Design the hub that carries a rubber tyre on a small slope mower's drive servo. The tyre has a 48 mm bore, is 60 mm across and 20 wide, and its middle must lie 10 mm outward from the face of the servo's horn. That horn is 20 mm across, with four M3 threads on a 14 mm circle and an M3 thread in the shaft at its centre. The ground gives 13 N radially and 8 N sideways, the servo stalls at 1.47 N m, and 20 hubs are needed a year for work in grass and dew.

The tyre's middle is 10 mm out from the horn and the tyre is 20 mm wide, so the hub can be a dish whose web lies directly on the horn. All five screws then go in from the open side.

The web is 3 mm thick and the rim 1.5 mm, at a bore of 45 mm; the glued tyre covers the whole rim. Six 10.5 mm holes on a 31 mm circle lighten the web. They start just outside the horn's edge and leave bridges 5 mm wide. At the servo's stall each bridge takes 1470 / (6 × 15.5) = 16 N, which is little for 5 × 3 mm of plastic.

It is printed solid in PLA with the web on the bed, so the dish needs no support and the face on the horn comes out flat. Twenty a year don't pay for a mould.

The model, in OpenSCAD:

```openscad
// Wheel. A deep dish; the web lies on the horn at z = 0.

$fn = 96;

M3_CLEAR = 3.4;
HORN_PCD = 14;
WHEEL_W = 20;
RIM_D = 48;
RIM_BORE = 45;
RIM_CHAMFER = 0.4;
WEB_T = 3;
WEB_HOLES = 6;
WEB_HOLE_D = 10.5;
WEB_PCD = 31;
HORN_HOLES = 4;
eps = 0.01;

module circle_of(diameter, count, start = 0) {
    for (k = [0 : count - 1])
        rotate([0, 0, start + 360 * k / count])
            translate([diameter / 2, 0, 0])
                children();
}

module web_hole(d) {
    translate([0, 0, -eps])
        cylinder(d = d, h = WEB_T + 2 * eps);
}

module rim_blank() {
    r = RIM_D / 2;
    c = RIM_CHAMFER;
    rotate_extrude()
        polygon([
            [0, 0], [r - c, 0], [r, c],
            [r, WHEEL_W - c], [r - c, WHEEL_W], [0, WHEEL_W]
        ]);
}

difference() {
    rim_blank();
    translate([0, 0, WEB_T])
        cylinder(d = RIM_BORE, h = WHEEL_W);
    circle_of(WEB_PCD, WEB_HOLES)
        web_hole(WEB_HOLE_D);
    web_hole(M3_CLEAR);
    circle_of(HORN_PCD, HORN_HOLES)
        web_hole(M3_CLEAR);
}
```
